In a motor-driven lifting leg, a stainless lead screw carries a belt pulley above its bearings. This piece holds the pulley at its height and passes the lock nut's clamping force down to the bearing. Taking the top of the bearing's inner ring as z = 0, the pulley's 20 mm hub begins at z = 38.6 mm. The screw is 10 mm across here, the inner ring 17 mm, and the outer ring, which stands still, begins at 17.2 mm. The piece turns inside a fixed 23 mm hole. If the leg is driven against its upper stop, 2,700 N presses on the piece. It works dry, between -20 and 40 °C; six a year.

A plain sleeve does this job, and only its outside diameter is really open. I choose 15 mm. It stays on the 17 mm inner ring, cannot touch the standing outer ring, and turns with 4 mm of air around it.

Inside the 0.3 mm chamfers, the end faces have 71 mm² left, so 2,700 N gives 38 MPa. That is low for stainless 303. The steel also grows with heat at nearly the same rate as the stainless screw, so the piece itself does not loosen the nut in the cold.

The bore is 10.2 mm and slides on freely, since the end faces do the locating. The sleeve is turned, drilled and faced to its 38.6 mm length.

The model, in CadQuery:

```python
"""Pulley spacer."""

import cadquery as cq

Z_HEAD = 573
HEAD_FLOOR = 32
THRUST_BORE = 10
THRUST_W = 9
Z_THRUST = 557
Z_HEAD_FLOOR = Z_HEAD + HEAD_FLOOR
PULLEY_LIFT = 8.6


def sleeve(d, bore, length, edge):
    return (
        cq.Workplane("XY")
        .circle(d / 2)
        .circle(bore / 2)
        .extrude(length)
        .edges("%CIRCLE")
        .chamfer(edge)
    )


result = sleeve(15, THRUST_BORE + 0.2, Z_HEAD_FLOOR + PULLEY_LIFT - Z_THRUST - 2 * THRUST_W, 0.3)
```
